This link joins the roll drive of a collaborative arm to its wrist. The wrist's housing sits to one side, so the link has to step across.

Datum: the roll axis z, from the output face of the drive's reducer; the hub stands 11 mm proud of it.

- Roll hub, entering at z = 0: 76 mm diameter, 11 mm long, twelve radial M4 threads 5.8 mm in, and a 5 mm pin on its +x side, 4 mm in
- Wrist socket: axis parallel to z at y = -112, mouth at z = 438; 76 mm bore, 11 mm deep, twelve radial M4 screws 5.8 mm in, pin slot on its +y side
- Both joints are 89 mm across outside, over the split plastic band that covers each one's screws; its seat on the socket is 86 mm across and 11.5 mm wide, from the mouth
- Loose cores and hoses run through: 40 mm free
- Bending up to 157 N m, the elbow drive's peak
- Occasional splashes
- Yearly need: ten

A hollow limb that shifts 112 mm sideways over 438 mm cannot be cut from tube. Sand casting in A356 over one core gives it in a single piece, and only the ends are milled.

The outside is a smooth run of circles that narrows from 89 mm at the drive to 66 mm near the wrist, then widens again to 89. The wall is about 4 mm. At the narrowest place a seam line leaves 65 mm over a 57.8 mm bore, and 157 N m gives 157,000 / 10,100 = 16 MPa. That bore also leaves the cables more than their 40 mm.

The two ends differ. The lower one is a socket with countersunk holes and a slot for the hub's pin. The upper one is a spigot, 0.05 mm under its bore, with tapped holes and its own pin. The screws close the play, and friction carries the bending.

The model, in CadQuery:

```python
"""Forearm."""

import cadquery as cq

FOREARM = 560
BAND_WALL = 1.5
CAST_WALL = 3.5
SEAM = 0.5
FOREARM_SEAMS = (-4, -3)
RIM_CUTTER = 12.7
COUPLING_SCREWS = 12
KEY_PIN = 5
KEY_PIN_AT = 4
KEY_SLOT = (5.1, 7)
SPIGOT_PLAY = 0.05  # on the diameter: slip fit of the couplings, which their screws close

# The wrist's coupling
HUB_D, HUB_H, HUB_RIM = 76, 11, 6
BAND_D, BAND_W, SCREW_Z = 89, 11.5, 5.8  # outside diameter, width, height of the coupling screws
COUPLING_M = 4
BAND_SEAT = BAND_D - 2 * BAND_WALL
SPIGOT_D = HUB_D - SPIGOT_PLAY

ROLL_NOSE = 60
PITCH_NOSE, PITCH_NECK = 50, 62
FLANGE_NECK = 62
FOREARM_LENGTH = FOREARM - ROLL_NOSE - PITCH_NECK
WRIST_OFFSET = PITCH_NOSE + FLANGE_NECK
FOREARM_ROWS = ((14, 0, 44.5), (36, 5, 43.5), (62, 17, 42), (110, 40, 40.5), (160, 55, 39), (210, 65, 37.5), (260, 73, 36), (310, 82, 34),
                (350, 90, 33), (390, 101, 36), (416, 109, 41.5), (FOREARM_LENGTH - 4, WRIST_OFFSET, 44.5))  # height, side step, radius
CLEARANCE = {3: 3.4, 4: 4.5, 5: 5.5, 6: 6.6, 8: 9, 10: 11}


def turn(points, at=(0, 0, 0)):
    """Revolves a half section (radius, height) about z."""
    return cq.Workplane("XZ", origin=at).polyline(points).close().revolve(360, (0, 0, 0), (0, 1, 0))


def disc(d, z0, z1, at=(0, 0, 0)):
    return cq.Workplane("XY", origin=at).workplane(offset=z0).circle(d / 2).extrude(z1 - z0)


def coupling_screws(tool, d, at=(0, 0, 0)):
    """Radial screws of a coupling; the tool's x points outwards."""
    return (
        cq.Workplane("XY", origin=at)
        .center(0, 0)
        .workplane(offset=SCREW_Z)
        .polarArray(d / 2, 180 / COUPLING_SCREWS, 360, COUPLING_SCREWS)
        .eachpoint(lambda place: tool.moved(place), useLocalCoordinates=True)
    )


FOREARM_END = (0, -WRIST_OFFSET, FOREARM_LENGTH)


def through_rows(rows):
    wires = [cq.Workplane(cq.Plane((0, -step, z), (0, 1, 0), (0, 0, 1))).circle(r).val() for z, step, r in rows]
    return cq.Workplane(obj=cq.Solid.makeLoft(wires))


def forearm_skin():
    skin = (
        through_rows(FOREARM_ROWS)
        .union(disc(BAND_D, 0, FOREARM_ROWS[0][0]))
        .union(disc(BAND_D, FOREARM_ROWS[-1][0] - FOREARM_LENGTH, 0, FOREARM_END))
    )
    for z, step, r in (FOREARM_ROWS[k] for k in FOREARM_SEAMS):
        # A V-groove round the barrel
        vee = [(r - SEAM, 0), (r + 3 * SEAM, 5 * SEAM), (r + 3 * SEAM, -5 * SEAM)]
        skin = skin.cut(turn(vee, (0, -step, z)))
    return skin


def forearm_room():
    low, high = HUB_D / 2 - 3, HUB_D / 2 - HUB_RIM
    rows = [
        (*FOREARM_ROWS[0][:2], low),
        *[(z, step, min(r - CAST_WALL - 0.6, low + 2)) for z, step, r in FOREARM_ROWS[1:-2]],
        (*FOREARM_ROWS[-2][:2], high + 1),
        (*FOREARM_ROWS[-1][:2], high),
    ]
    return (
        through_rows(rows)
        .union(disc(2 * low, 0, rows[0][0]))
        .union(disc(2 * high, rows[-1][0] - FOREARM_LENGTH, HUB_H, FOREARM_END))
    )


def cut_socket(arm):
    """Machines the bore for a hub, the seat of its band, the slot for its pin and the coupling's screw holes."""
    r = HUB_D / 2
    bore = turn([(0, 0), (r + 0.6, 0), (r, 0.6), (r, HUB_H), (0, HUB_H)])
    seat = cq.Workplane("XY").circle(BAND_D / 2 + RIM_CUTTER).circle(BAND_SEAT / 2).extrude(BAND_W)
    slot = (
        cq.Workplane("XY", origin=(r - 1, 0, 0))
        .box(BAND_D / 2 - r + 1, KEY_SLOT[0], KEY_SLOT[1], centered=(False, True, False))
    )

    # Clearance holes for ISO 10642 heads
    hole_r, head = CLEARANCE[COUPLING_M] / 2, 1.12 * COUPLING_M
    depth = BAND_SEAT / 2 - r + 1
    countersink = (
        cq.Workplane("XY")
        .polyline([(0.3, 0), (0.3, head + 0.3), (hole_r - head, hole_r), (-depth, hole_r), (-depth, 0)])
        .close()
        .revolve(360, (0, 0, 0), (1, 0, 0))
        .val()
    )
    return arm.cut(bore).cut(seat).cut(slot).cut(coupling_screws(countersink, BAND_SEAT - 0.4))


def make_forearm():
    """Steps sideways from the roll axis, so that the wrist's three axes meet in a point."""
    # A link's end, shaped like a hub
    r = SPIGOT_D / 2
    spigot = turn([(0, 0), (r, 0), (r, HUB_H - 0.8), (r - 0.8, HUB_H), (0, HUB_H)], FOREARM_END)
    arm = cut_socket(forearm_skin().union(spigot).cut(forearm_room()))

    screw_hole = cq.Workplane("YZ").circle(COUPLING_M / 2).extrude(-(HUB_RIM + 1)).val()
    pin_hole = (
        cq.Workplane("XZ", origin=(0, HUB_D / 2 - WRIST_OFFSET, FOREARM_LENGTH + KEY_PIN_AT))
        .circle(KEY_PIN / 2)
        .extrude(HUB_RIM + 1)
    )
    return arm.cut(coupling_screws(screw_hole, HUB_D, FOREARM_END)).cut(pin_hole)


result = make_forearm()
```
